Please design the right flank of a push-together wooden toy jeep; we need 30,000 a year. X runs forward and Z up from the floor. The flank's inner face is 20 mm from the car's midline.

Five 7.5 mm tabs on 2.5 mm boards reach 3.5 mm past that face, centred at (X, Z):
- roof, level: (-43, 69.55) and (9.5, 69.55)
- bonnet, falling 3.5° forward: (42.5, 49)
- tail board, upright: (-60.95, 47.3)
- nose board, upright: (60.75, 36.1), its front flush with the flank's end

An upright 2.5 mm mirror bar drops in from above once both flanks are on, rear face at X 27.1, and rests at Z 51.3. Wheels of just under 35 mm, centred at Z 17.5 and X -37 and 36, turn through the flank's plane. A hand on the roof loads the flank with 50 N; the nose board carries 20 N of it. The motor, at X -37 and Z 49 to 59, should be visible.

All the joints lie in one plane, so a flat board does the job: 2.5 mm plywood, laser cut, with the door seam scored 0.3 mm deep.

The closed slots are 7.45 x 2.45 mm, and two ribs in each bite 0.15 mm into the tab, so the board holds by friction. The nose board ends flush, so its slot is an open notch. The mirror bar gets a slot open at the top, with its floor at Z 51.3.

Wheel arches of 19.4 and 18.2 mm radius leave at least 1.7 mm round the tyres. The weakest section in front is under the mirror slot, where 8.4 mm of height remains over the arch. There 20 N on a 31 mm lever gives about 21 MPa, which plywood bears.

The rear window, from Z 50.4 to 63, shows the motor. A door window, a handle hole and a round lug with a 4 mm hole complete the outline.

CAD program (OpenSCAD, mm):

```openscad
// Right side, drawn flat as seen from outside the car: x is the brief's X, y is its Z, and the inner face is at z = 0.

$fn = 96;
ARCH_FN = 240;
eps = 0.01;

PLY = 2.5;
GRIP = 0.05;  // a slot is this much smaller than its tab; PLY and the kerf are set from a test joint for each batch of sheets
CRUSH_R = 0.8;  // two ribs in a slot each bite CRUSH deep, so that it grips through the scatter of cut and sheet
CRUSH = 0.15;
CRUSH_IN = 1.5;  // from the floor of a halving slot
SLOT = PLY - GRIP;
TAB = 7.5;
SCORE_W = 0.3;  // the door seam is scored, not cut through
SCORE_DEPTH = 0.3;
CORNER = 1.0;
TAIL_X = -65.8;
TAIL_Z = 30.2;
TAIL_KNEE_Z = 46.0;
TAIL_TOP_X = -64.0;
TAIL_R = 4.5;
SILL_Z = 24.2;
APRON_Z = 25.7;
COWL_Z = 55.0;
TOP_Z = 75.0;
NOSE_X = 62.0;
NOSE_Z = 50.8;
NOSE_R = 3.5;
PILLAR_TOP_X = 19.8;
PILLAR_FOOT_Z = 58.5;
REAR_ARCH = [-37.7, 24.0];
REAR_ARCH_R = 19.4;
FRONT_ARCH = [35.2, 25.6];
FRONT_ARCH_R = 18.2;
LUG_X = -24.0;
LUG_Z = 76.3;
LUG_R = 6.5;
LUG_HOLE_Z = 77.2;
LUG_HOLE = 4.0;
WINDOW_LOW = 50.4;
WINDOW_HIGH = 63.0;
REAR_WINDOW = [[-46.8, WINDOW_LOW], [-18.6, WINDOW_LOW], [-18.6, WINDOW_HIGH], [-43.6, WINDOW_HIGH]];
DOOR_WINDOW = [[-6.0, WINDOW_LOW], [21.7, WINDOW_LOW], [15.0, WINDOW_HIGH], [-6.0, WINDOW_HIGH]];
HANDLE_AT = [-3.0, 45.7];
HANDLE_L = 5.6;
HANDLE_H = 2.2;
DOOR_SEAM_X = -13.0;
DOOR_SEAM_LOW = 44.3;
DOOR_SEAM_TOP = 66.3;
ROOF_Z = 68.3;
ROOF_TABS_X = [-43.0, 9.5];
BONNET_AT = [42.5, 49.0];  // middle of its tab; it falls toward the nose
BONNET_SLOPE = 3.5;
MIRROR_X = 27.1;
MIRROR_LAP_Z = 51.3;
FRONT_TAB_Z = 36.1;
REAR_PANEL_X = -62.2;
REAR_TAB_Z = 47.3;

cowl_x = MIRROR_X + PLY - GRIP / 2;
pillar_x = MIRROR_X + GRIP / 2;

function unit(v) = v / norm(v);

// Arc that rounds the convex corner at p, on a counterclockwise outline
function rounded(before, p, after, r) =
    let (
        u = unit(before - p),
        v = unit(after - p),
        half = acos(u * v) / 2,
        centre = p + unit(u + v) * r / sin(half),
        start = p + u * r / tan(half) - centre,
        from = atan2(start.y, start.x),
        turn = 180 - 2 * half,
        n = ceil($fn * turn / 360)
    )
    [for (i = [0:n]) centre + r * [cos(from + turn * i / n), sin(from + turn * i / n)]];

module crush_ribs(across) {
    for (side = [-1, 1])
        translate([side * (across / 2 + CRUSH_R - CRUSH), 0])
            circle(CRUSH_R);
}

// Takes a tab whose width lies along x.
module slot() {
    difference() {
        square([TAB - GRIP, SLOT], center = true);
        crush_ribs(TAB);
    }
}

// Rounds the sill's end at a wheel arch; side is the sill's direction from the arch
module sill_corner(arch, r, side) {
    z = SILL_Z + CORNER;
    centre = [arch.x + side * sqrt(pow(r + CORNER, 2) - pow(z - arch.y, 2)), z];
    inner = arch + unit(centre - arch) * (r - CORNER);
    difference() {
        polygon([centre, [centre.x, SILL_Z - CORNER], [inner.x, SILL_Z - CORNER], inner]);
        translate(centre) circle(CORNER);
    }
}

module body() {
    tail_low = [TAIL_X, TAIL_Z];
    tail_knee = [TAIL_X, TAIL_KNEE_Z];
    tail_top = [TAIL_TOP_X, TOP_Z];
    rear_step = [REAR_ARCH.x, TAIL_Z];
    nose_low = [NOSE_X, APRON_Z];
    nose = [NOSE_X, NOSE_Z];
    cowl = [cowl_x, COWL_Z];
    pillar_foot = [pillar_x, PILLAR_FOOT_Z];
    pillar_top = [PILLAR_TOP_X, TOP_Z];
    polygon(concat(
        rounded(tail_knee, tail_low, rear_step, CORNER),
        [rear_step, [REAR_ARCH.x, SILL_Z], [FRONT_ARCH.x, SILL_Z], [FRONT_ARCH.x, APRON_Z], nose_low],
        rounded(nose_low, nose, cowl, NOSE_R),
        [cowl, [cowl_x, MIRROR_LAP_Z], [pillar_x, MIRROR_LAP_Z], pillar_foot],
        rounded(pillar_foot, pillar_top, tail_top, CORNER),
        rounded(pillar_top, tail_top, tail_knee, TAIL_R),
        [tail_knee]
    ));
}

module outline() {
    difference() {
        body();
        translate(REAR_ARCH) circle(REAR_ARCH_R, $fn = ARCH_FN);
        translate(FRONT_ARCH) circle(FRONT_ARCH_R, $fn = ARCH_FN);
        sill_corner(REAR_ARCH, REAR_ARCH_R, 1);
        sill_corner(FRONT_ARCH, FRONT_ARCH_R, -1);
    }
    translate([LUG_X, LUG_Z]) {
        circle(LUG_R);
        translate([-LUG_R, -LUG_R]) square([2 * LUG_R, LUG_R]);
    }
    translate([MIRROR_X + PLY / 2, MIRROR_LAP_Z + CRUSH_IN])
        crush_ribs(PLY);
}

// Windows, lug hole and door handle
module openings() {
    polygon(REAR_WINDOW);
    polygon(DOOR_WINDOW);
    translate([LUG_X, LUG_HOLE_Z]) circle(d = LUG_HOLE);
    translate(HANDLE_AT) scale([HANDLE_L, HANDLE_H]) circle(d = 1);
}

// Slots for roof, bonnet, rear panel and front panel
module slots() {
    for (x = ROOF_TABS_X)
        translate([x, ROOF_Z + PLY / 2]) slot();
    translate(BONNET_AT) rotate(-BONNET_SLOPE) slot();
    translate([REAR_PANEL_X + PLY / 2, REAR_TAB_Z]) rotate(90) slot();
    translate([NOSE_X, FRONT_TAB_Z]) square([2 * PLY, TAB - GRIP], center = true);
}

module door_seam() {
    translate([DOOR_SEAM_X - SCORE_W / 2, DOOR_SEAM_LOW, PLY - SCORE_DEPTH])
        cube([SCORE_W, DOOR_SEAM_TOP - DOOR_SEAM_LOW, SCORE_DEPTH + eps]);
}

difference() {
    linear_extrude(PLY)
        difference() {
            outline();
            openings();
            slots();
        }
    door_seam();
}
```
